This is the face of a simulator's brake pedal, the surface under the driver's left foot.

Datum: the lever's middle line at the pad's lower edge; x outward, z up.

- It is fixed to the lever's flat face, 10 mm wide, at two M4 threads: z = 25 and z = 115.
- The throttle's pad begins at x = -75. A shoe must not catch both, so at least 40 mm should stay free between them.
- Outward there is room to x = 70.
- It takes up to 1000 N, spread over its width.
- Shoes bring in dirt and moisture and scrape it all day; it must keep its grip and its looks.
- Needed: 12 a year.

Shoes would soon scrape any coating off, so the pad is bare 304 stainless, 3 mm thick, laser-cut and tumbled to take the sharpness off its edges.

It is 86 × 140 mm and sits off-centre: 28 mm inward and 58 mm outward. This leaves 47 mm to the throttle's pad and still gives the foot a wide face.

The outward part overhangs the narrow lever. At the first column of holes beside it, 500 N acts 21.5 mm out: 10.8 N·m on 86 mm of remaining metal, or about 83 MPa, well below the steel's yield of roughly 210 MPa.

The 23 holes of 9 mm, at 15 mm spacing, give the sole edges to grip and let dirt through. Two 4.5 mm holes on the lever's line take the screws. The lower outer corner is cut off.

CAD program (OpenSCAD, mm):

```openscad
// Pedal pad, lying flat: x is outward as in the brief, the brief's z runs along y, and the thickness along z.

$fn = 96;

PEDAL_PAD = [86, 140, 3];
PAD_SHIFT = 15;
PAD_SCREWS_Z = [25, 115];
CLEAR_4 = 4.5;
eps = 0.01;

function unit(v) = v / norm(v);

// A convex face through corners [x, y, radius].
module outline(corners) {
    n = len(corners);
    points = [for (c = corners) [c[0], c[1]]];
    hull()
        for (i = [0 : n - 1]) {
            u = unit(points[(i + n - 1) % n] - points[i]);
            v = unit(points[(i + 1) % n] - points[i]);
            r = corners[i][2];
            translate(points[i] + (u + v) * r / abs(cross(u, v)))
                circle(r);
        }
}

module plate(corners, thickness) {
    linear_extrude(thickness)
        outline(corners);
}

// Holes right through at each place.
module holes(places, d) {
    for (p = places)
        translate([p[0], p[1], -eps])
            cylinder(d = d, h = t + 2 * eps);
}

columns = [-15, 0, 15, 30];

w = PEDAL_PAD[0];
h = PEDAL_PAD[1];
t = PEDAL_PAD[2];
inner = PAD_SHIFT - w / 2;
outer = inner + w;

difference() {
    plate([[inner, 0, 8], [outer - 24, 0, 8], [outer, 30, 10], [outer, h, 8], [inner, h, 8]], t);
    holes([for (z = PAD_SCREWS_Z) [0, z]], CLEAR_4);
    holes([for (x = columns, z = [40 : 15 : 115]) if ([x, z] != [0, PAD_SCREWS_Z[1]]) [x, z]], 9);
}
```
